Rear wall of a three-tier battery stack, dry indoors; 2,000 a year. It carries the shelves' rear ends, backs the rows and ties the stack to the rear panel. x from the middle, y rearward from its front face, h from the base's underside.

- Shelves: M5 bolts at x ±36, 5 mm pegs 0.8 long at x ±80; h 195, 366, 537. Their length varies by up to 1.
- Dividers: tabs 1.5 × 20 at x 0; h 105, 276, 447.
- Row bars: seats at x ±97, M4 screws at y 10.25; h 75, 246, 417.
- Base stiffeners: top at h 35, M5 threads at x ±53, y 13.
- Rear panel: y 69.2, M4 screws at x ±60, h 564.
- Two screw tips reach y 1.2 at x ±79, h 335.
- Leads 7 thick pass outside x ±97, tied at h 161, 332 and 474.
- Load: 158 N from a full shelf; 157 N lengthwise from all rows at 10° of tilt.

Shelves, bars, base and rear panel all meet here, so one sheet, folded at all four edges, joins them. It is 1.5 mm DX51D, cut and bent; being galvanised and hidden, it needs no coating.

Both sides fold back 22 at x ±97. They stiffen the wall, seat the bars and carry their M4 collars, which point inward. Pairs of slots in them hold the lead ties.

The shelves' pegs sit in 5.3 holes and their bolts in 5.5 holes, so the pegs locate the shelf and bear first: 158 / (2 × 5 × 0.8) = 20 MPa.

The foot is 140 wide and rests on the stiffeners. Its 7 mm holes let the M5 bolts shift 1 mm each way, which takes up the shelves' length. The head folds back to the rear panel and ends in an upright lip with two M4 collars, so the stack can't rock lengthwise.

Two 10 mm holes clear the screw tips.

The part in FreeCAD (millimetres):

```python
"""Bulkhead. Carries the shelves' rear ends and stays the stack against the rear panel; the leads pass on both sides of it"""

import math

import FreeCAD as App
import Part
from FreeCAD import Vector

X, Y, Z = Vector(1, 0, 0), Vector(0, 1, 0), Vector(0, 0, 1)
SIDES = (-1, 1)
DEPTH = 590
FASCIA_DEPTH = 26
SKIN = 1
FRAME = 1.5
FIT = 0.3  # room under a cover's folded edge, for the tolerance of bends and paint; its screws draw the edge in
BACK = DEPTH - FASCIA_DEPTH
REAR = BACK - SKIN - FIT  # outer face of the rear panel
REAR_IN = REAR - FRAME
CLEAR = {3: 3.4, 4: 4.5, 5: 5.5, 6: 6.6, 8: 9}
COLLAR = 1.3  # height of an extruded, tapped hole
TIER_PITCH, FIRST_FLOOR_H = 171, 35
ROWS = (7, 7, 6)  # blocks a side, from the bottom tier up
FLOOR_H = [FIRST_FLOOR_H + k * TIER_PITCH for k in range(len(ROWS))]
SHELF_H = [h + TIER_PITCH for h in FLOOR_H]  # each shelf roofs the tier under it
SHELF_BOLT_X, SHELF_BOLT_DROP = 36, 11
PEG_X = 80
PEG_D = 5
PLAY = 0.3
STOP_Y = 22
BAY_L = 470
ROW_MID = STOP_Y + BAY_L / 2
BULKHEAD_Y = STOP_Y + BAY_L
STIFFENER_X = 53
DRIVER_D = 10
STOP_RISE = 70
DIVIDER_TAB = (5, 20)
DIVIDER_SLOT = (FRAME + 1, DIVIDER_TAB[1] + 1.5)
BULKHEAD_FLANGE, BULKHEAD_FOOT, FOOT_BOLT_Y, FOOT_HOLE = 22, 140, 13, 7  # the wide holes take up the shelves' length
STAY_W, STAY_H, STAY_LIP, STAY_SCREW_X = 140, 554, 18, 60  # the bulkhead's head, folded back to the rear panel
TOP_SCREW_H = 564
BAR_X, BAR_RISE = 97, 40  # face of the retaining bars, and their middle above a floor
BAR_H = [h + BAR_RISE for h in FLOOR_H]
BAR_SCREW_Y = ROW_MID - (FRAME + STOP_Y) / 2  # from a row's middle to its bar's screws
BREAKER_H = 335
DIN_SCREW_X = 79
FLANGE_TIE_Y, TIE_SLOTS, TIE_SLOT = 12, 8, (7, 3)
TIER_TIE_DROP, TOP_LEAD_RISE = 45, 97
TOP_LEAD_H = FLOOR_H[-1] + TOP_LEAD_RISE  # where a string's upper lead passes the bulkhead's flange


def flange(corner, out, up, length, height, t):
    """A square bend and its leg. corner: middle of the sharp outside edge; out: from the web to that edge; up: along the leg."""
    along = out.cross(up)
    start = Vector(*corner) - along * (length / 2)
    c = math.sqrt(0.5)

    def at(x, y):
        return start + out * x + up * y

    profile = Part.Wire([
        Part.Arc(at(-2 * t, 0), at(-2 * t + 2 * t * c, 2 * t - 2 * t * c), at(0, 2 * t)).toShape(),
        Part.LineSegment(at(0, 2 * t), at(0, height)).toShape(),
        Part.LineSegment(at(0, height), at(-t, height)).toShape(),
        Part.LineSegment(at(-t, height), at(-t, 2 * t)).toShape(),
        Part.Arc(at(-t, 2 * t), at(-2 * t + t * c, 2 * t - t * c), at(-2 * t, t)).toShape(),
        Part.LineSegment(at(-2 * t, t), at(-2 * t, 0)).toShape(),
    ])
    return Part.Face(profile).extrude(along * length)


def pierce(part, d, points, way, t=FRAME):
    """Round holes from points on one face of the sheet; way leads into the metal."""
    return part.cut([Part.makeCylinder(d / 2, t, Vector(*p), way) for p in points])


def tap(part, d, points, way, t=FRAME):
    """Extruded, tapped holes; the collar stands on the far face."""
    part = part.fuse([Part.makeCylinder((d + t) / 2, t + COLLAR, Vector(*p), way) for p in points])
    return pierce(part, d, points, way, t + COLLAR)


def tie_slot(y, z, along):
    """A slot through both side flanges; along: its long direction."""
    length, width = TIE_SLOT
    middle = Vector(-BAR_X, y, z)
    a = along * ((length - width) / 2)
    b = X.cross(along) * (width / 2)
    end = along * (length / 2)
    profile = Part.Wire([
        Part.LineSegment(middle - a - b, middle + a - b).toShape(),
        Part.Arc(middle + a - b, middle + end, middle + a + b).toShape(),
        Part.LineSegment(middle + a + b, middle - a + b).toShape(),
        Part.Arc(middle - a + b, middle - end, middle - a - b).toShape(),
    ])
    return Part.Face(profile).extrude(X * (2 * BAR_X))


flat, low, top, reach = BAR_X - 2 * FRAME, FIRST_FLOOR_H + 2 * FRAME, STAY_H - 2 * FRAME, REAR_IN - BULKHEAD_Y

wall = Part.makeBox(2 * flat, FRAME, top - FIRST_FLOOR_H, Vector(-flat, 0, FIRST_FLOOR_H))
relief = BULKHEAD_FOOT + 4 * FRAME  # bend relief at both ends of the foot
openings = [Part.makeBox(relief, FRAME, 2 * FRAME, Vector(-relief / 2, 0, FIRST_FLOOR_H))]
slot_w, slot_h = DIVIDER_SLOT
for h in FLOOR_H:
    openings.append(Part.makeBox(slot_w, FRAME, slot_h, Vector(-slot_w / 2, 0, h + STOP_RISE - slot_h / 2)))
wall = wall.cut(openings)

wall = wall.fuse(flange((0, 0, FIRST_FLOOR_H), -Z, Y, BULKHEAD_FOOT, BULKHEAD_FLANGE, FRAME))
wall = pierce(wall, FOOT_HOLE, [(s * STIFFENER_X, FOOT_BOLT_Y, FIRST_FLOOR_H) for s in SIDES], Z)
wall = wall.fuse(flange((0, 0, STAY_H), Z, Y, STAY_W, reach - 2 * FRAME, FRAME))
wall = wall.fuse(flange((0, reach, STAY_H - FRAME), Y, Z, STAY_W, STAY_LIP + FRAME, FRAME))
wall = tap(wall, 4, [(s * STAY_SCREW_X, reach, TOP_SCREW_H) for s in SIDES], -Y)
for s in SIDES:
    wall = wall.fuse(flange((s * BAR_X, 0, (low + top) / 2), X * s, Y, top - low, BULKHEAD_FLANGE, FRAME))
    wall = tap(wall, 4, [(s * BAR_X, ROW_MID + BAR_SCREW_Y - BULKHEAD_Y, h) for h in BAR_H], X * -s)
for d, x in ((CLEAR[5], SHELF_BOLT_X), (PEG_D + PLAY, PEG_X)):
    wall = pierce(wall, d, [(s * x, 0, h - SHELF_BOLT_DROP) for h in SHELF_H for s in SIDES], Y)
wall = pierce(wall, DRIVER_D, [(s * DIN_SCREW_X, 0, BREAKER_H) for s in SIDES], Y)  # room for the tips of the DIN rail's screws

# pairs of slots for the ties of the tier links and the upper leads
ties = [tie_slot(FLANGE_TIE_Y + s * TIE_SLOTS / 2, h - TIER_TIE_DROP, Z) for h in FLOOR_H[1:] for s in SIDES]
ties += [tie_slot(FLANGE_TIE_Y, TOP_LEAD_H + s * TIE_SLOTS / 2, Y) for s in SIDES]
wall = wall.cut(ties)

result = wall.removeSplitter()
Part.show(result)
```
